- Carries a propeller motor on the front bulkhead of a drone that flies and swims; it sits in the open, in salt water.
- Datum: motor axis.
- Motor side: four M4 threads on a 32 mm circle, at 0, 90, 180 and 270°. A 12 mm shaft end stands 5 mm out of the motor's back.
- Bulkhead side: four M4 threads on a 72 mm circle, at 45, 135, 225 and 315°. The face is flat.
- Leads up to 6.5 mm thick leave the bulkhead at 29 mm radius, at 15, 65, 115, 165, 245 and 295°. They must pass freely.
- Pull 109 N forward, torque 5 N m.
- Two a year.

The leads decide the shape. A full disc out to the 72 mm bolt circle would cover them, so I use a 44 mm disc with four arms, 10 mm wide. The nearest lead clears an arm by about 1.7 mm.

It is milled from 8 mm 6061 plate and anodised. The inner corners have 3.5 mm radii, which a 7 mm cutter leaves.

The motor's screws go in from the bulkhead side, so their heads must not stand out. Counterbores 8 mm wide and 4.5 deep sink them and leave 3.5 mm of metal under each head. An 18 mm hole clears the shaft end.

The load is small for this section. Each arm takes 27 N of pull over 14 mm, and 10 x 8² / 6 = 107 mm³ gives under 4 MPa. Torque adds 35 N sideways at each bolt, and about as much stress. The depth is there for the screw heads.

The model, in FreeCAD:

```python
"""Motor mount."""

import math
import FreeCAD as App
import Part
from FreeCAD import Vector

CLEAR = {2: 2.2, 3: 3.4, 4: 4.5}
MOUNT_THICK, MOUNT_DISC_R, MOUNT_HOLE, MOUNT_ARM, MOUNT_BOLT_R = 8, 22, 18, 10, 36
MOUNT_ANGLES, MOUNT_CBORE, MOUNT_CBORE_DEPTH = (45, 135, 225, 315), 8, 4.5
MOTOR_BOLT_R = 16
MILL_R = 3.5

Z = Vector(0, 0, 1)


def polar(radius, angle, z=0):
    return Vector(radius * math.cos(math.radians(angle)), radius * math.sin(math.radians(angle)), z)


def on_circle(shape, radius):
    """The upright edges where other faces meet a cylinder about the origin."""
    return [
        e for e in shape.Edges
        if abs(e.BoundBox.ZLength - MOUNT_THICK) < 0.01
        and abs(math.hypot(e.CenterOfMass.x, e.CenterOfMass.y) - radius) < 0.01
    ]


def arm(angle):
    """A round-ended bar through the origin, with a bolt centre at each end."""
    x, y = MOUNT_BOLT_R, MOUNT_ARM / 2
    wire = Part.Wire([
        Part.LineSegment(Vector(-x, -y, 0), Vector(x, -y, 0)).toShape(),
        Part.Arc(Vector(x, -y, 0), Vector(x + y, 0, 0), Vector(x, y, 0)).toShape(),
        Part.LineSegment(Vector(x, y, 0), Vector(-x, y, 0)).toShape(),
        Part.Arc(Vector(-x, y, 0), Vector(-x - y, 0, 0), Vector(-x, -y, 0)).toShape(),
    ])
    bar = Part.Face(wire).extrude(Vector(0, 0, MOUNT_THICK))
    return bar.rotated(Vector(0, 0, 0), Z, angle)


# The disc is turned so that its seam lies inside an arm
disc = Part.makeCylinder(MOUNT_DISC_R, MOUNT_THICK).rotated(Vector(0, 0, 0), Z, MOUNT_ANGLES[0])
mount = disc.multiFuse([arm(angle) for angle in MOUNT_ANGLES[:2]]).removeSplitter()
mount = mount.makeFillet(MILL_R, on_circle(mount, MOUNT_DISC_R))

holes = [Part.makeCylinder(MOUNT_HOLE / 2, MOUNT_THICK)]
for angle in MOUNT_ANGLES:
    holes.append(Part.makeCylinder(CLEAR[4] / 2, MOUNT_THICK, polar(MOUNT_BOLT_R, angle)))
for angle in (0, 90, 180, 270):
    holes.append(Part.makeCylinder(CLEAR[4] / 2, MOUNT_THICK, polar(MOTOR_BOLT_R, angle)))
    holes.append(Part.makeCylinder(
        MOUNT_CBORE / 2, MOUNT_CBORE_DEPTH, polar(MOTOR_BOLT_R, angle, MOUNT_THICK - MOUNT_CBORE_DEPTH)))

for hole in holes:
    mount = mount.cut(hole)

result = mount
Part.show(result)
```
